This plug closes the hole in a gripper's palm through which an operator reaches the drive with a 3 mm hexagon key when power is lost, and the same key must open the plug. Measured down from the palm face, the hole is 10.5 mm wide to 1.5 mm, 8.6 mm wide to 3 mm, and threaded M8 × 0.75 from there to 6 mm; a turning shaft end lies at 6.5 mm, and a 7 × 1 mm O-ring must seal in the 8.6 mm bore. Coolant splashes the palm, nothing may stand above its face, and 300 are needed a year.

The plug sits in coolant and is opened with a steel key, so it is stainless 303, turned from bar, with the hexagon broached afterwards.

The head is 10 mm wide and 1.5 mm thick. It fills its recess flush and stops on the recess floor, which sets the depth. Under it a 7 mm neck carries the O-ring. The gap to the 8.6 mm bore is 0.8 mm, so the 1 mm cord is squeezed by 20%.

The thread follows from 3 mm down and ends at 5.8 mm, which leaves 0.7 mm to the turning shaft. Its 0.5 mm lead-in helps the fine thread start.

The socket is 2.5 mm deep, in a 3 mm hole drilled 3.3 mm deep, which gives the broach's chips somewhere to go. The drilling stops 2.5 mm short of the end, so no leak path runs through the plug.

The model, in build123d:

```python
"""Release plug."""

from build123d import *

LEAD_IN = 0.4  # chamfer round the head's top edge
PIN_PLAY = 0.03
PLUG_D = 10
PLUG_H = 1.5
PLUG_THREAD = 8
PLUG_L = 5.8
PLUG_LEAD = 0.5
PLUG_NECK_D = 7
PLUG_NECK_H = 1.5
PLUG_SOCKET_H, PLUG_DRILL_H = 2.5, 3.3  # the key for the drive opens the plug too
SOCKET_AF = 3


def half_section(*points):
    """The outline of a turned piece, from (diameter, z) corners."""
    with BuildSketch(Plane.XZ) as outline:
        with BuildLine():
            Polyline(*[(d / 2, z) for d, z in points], close=True)
        make_face()
    return outline.sketch


def socket_outline(z):
    with BuildSketch(Plane.XY.offset(z)) as socket:
        RegularPolygon((SOCKET_AF + PIN_PLAY) / 2, 6, major_radius=False)  # for a hexagon key, ISO 2936
    return socket.sketch


neck = -PLUG_H - PLUG_NECK_H
with BuildPart() as plug:
    revolve(half_section((0, 0), (PLUG_D - 2 * LEAD_IN, 0), (PLUG_D, -LEAD_IN), (PLUG_D, -PLUG_H), (PLUG_NECK_D, -PLUG_H), (PLUG_NECK_D, neck),
                         (PLUG_THREAD, neck), (PLUG_THREAD, PLUG_LEAD - PLUG_L), (PLUG_THREAD - 2 * PLUG_LEAD, -PLUG_L), (0, -PLUG_L)), Axis.Z)
    extrude(socket_outline(0), -PLUG_SOCKET_H, mode=Mode.SUBTRACT)
    Hole(SOCKET_AF / 2, PLUG_DRILL_H)

result = plug.part
```
